Design the former for the coil of a 24 V motor brake. The coil has 770 turns of 0.335 mm enamelled wire, about 0.37 mm over the enamel, and may reach 130 °C.

It drops into a ring groove in a steel body: 48 mm inside, 62 mm outside, 24 mm deep. From the groove a pocket leads outward, 10 mm wide, as far as 37 mm from the axis and 8 mm deep from the steel's face. There the two ends of the wire are joined to two leads, 1.2 mm thick, which leave at right angles to the face, 34.2 mm from the axis and 3 mm apart. The joints must not be able to pull on the fine wire.

Resin is then poured round everything and must cover it, ending 0.5 mm below the face. 2,000 a year.

The winding decides the section. Between cheeks 20.1 mm apart, 54 turns lie side by side, so 770 turns make 15 layers, 4.9 mm deep when nested. A core of 50.6 mm and cheeks of 61 mm give 5.2 mm. That only works if the wire is laid in order, so the inner corners have just 0.6 mm radii.

It is moulded in glass-filled PBT, which bears the heat. The cheeks thin from 1.2 mm to 0.9 mm outward, so the slides that form the winding groove can draw. The bore opens from 48.2 to 48.7 mm towards the groove's floor for its core, and its mouths are rounded 1.7 mm.

A tag on the upper cheek, 7 mm wide, reaches into the pocket. The leads come up through two 1.4 mm holes in it. They slide in these, but their joints lie under the tag and, at about 1.8 mm thick, can't follow, so the tag takes a pull until the resin has set and holds the leads. A 1 mm slot beside the tag brings the start of the wire out. At 22.5 mm long, the bobbin lies 1 mm under the resin.

The part in CadQuery (millimetres):

```python
"""Brake bobbin. The groove's floor lies at z = 0, the steel's face at z = 24, and the tag points along +X."""

import math
import cadquery as cq

INNER_POLE_OD = 48
BOBBIN_L = 22.5
BOBBIN_WALL = 1.2
BOBBIN_RIM = 0.9
BOBBIN_PLAY = 0.2
BOBBIN_OD = 61
BOBBIN_FILLET, BOBBIN_ROUND = 0.6, 1.7  # where the cheeks meet the core: in the winding's room, and at the mouths of the bore
BOBBIN_TAG_W, BOBBIN_TAG_END, START_SLOT = 7, 36, 1  # the bobbin's tag holds the leads; the slot beside it brings the start of the wire out
LEAD_AT = (34.2, 1.5)
LEAD_HOLE = 1.4


def lean(angle, length):
    """How far a face with that draft moves over the length."""
    return length * math.tan(math.radians(angle))


def circles_at(part, *diameters):
    return part.edges("%CIRCLE").filter(lambda e: any(abs(2 * e.radius() - d) < 1e-3 for d in diameters))


BOBBIN_ID = INNER_POLE_OD + BOBBIN_PLAY
BOBBIN_CORE_D = BOBBIN_ID + 2 * BOBBIN_WALL
BOBBIN_MOUTH = BOBBIN_ID + 2 * lean(0.7, BOBBIN_L)
BOBBIN_ROWS = [(BOBBIN_MOUTH, 0), (BOBBIN_OD, 0), (BOBBIN_OD, BOBBIN_RIM), (BOBBIN_CORE_D, BOBBIN_WALL), (BOBBIN_CORE_D, BOBBIN_L - BOBBIN_WALL),
               (BOBBIN_OD, BOBBIN_L - BOBBIN_RIM), (BOBBIN_OD, BOBBIN_L), (BOBBIN_ID, BOBBIN_L)]
LEAD_SPOTS = [(LEAD_AT[0], side * LEAD_AT[1]) for side in (1, -1)]


def make_brake_bobbin():
    bobbin = (
        cq.Workplane("XZ")
        .polyline([(d / 2, z) for d, z in BOBBIN_ROWS])
        .close()
        .revolve(360, (0, 0, 0), (0, 1, 0))
    )
    bobbin = circles_at(bobbin, BOBBIN_CORE_D).fillet(BOBBIN_FILLET)
    bobbin = circles_at(bobbin, BOBBIN_MOUTH, BOBBIN_ID).fillet(BOBBIN_ROUND)

    root = BOBBIN_CORE_D / 2 + BOBBIN_FILLET
    top = cq.Workplane("XY", origin=(0, 0, BOBBIN_L))
    tag = (
        top.moveTo(root, -BOBBIN_TAG_W / 2)
        .rect(BOBBIN_TAG_END - root, BOBBIN_TAG_W, centered=False)
        .extrude(-BOBBIN_RIM)
        .edges("|Z and >X")
        .fillet(1.5)
        .cut(top.pushPoints(LEAD_SPOTS).circle(LEAD_HOLE / 2).extrude(-BOBBIN_RIM))
    )
    slot = (
        top.moveTo(0, BOBBIN_TAG_W / 2)
        .rect(BOBBIN_OD, START_SLOT, centered=False)
        .extrude(-BOBBIN_WALL)
        .cut(top.circle(root).extrude(-BOBBIN_WALL))
    )
    return bobbin.union(tag).cut(slot)


result = make_brake_bobbin()
```
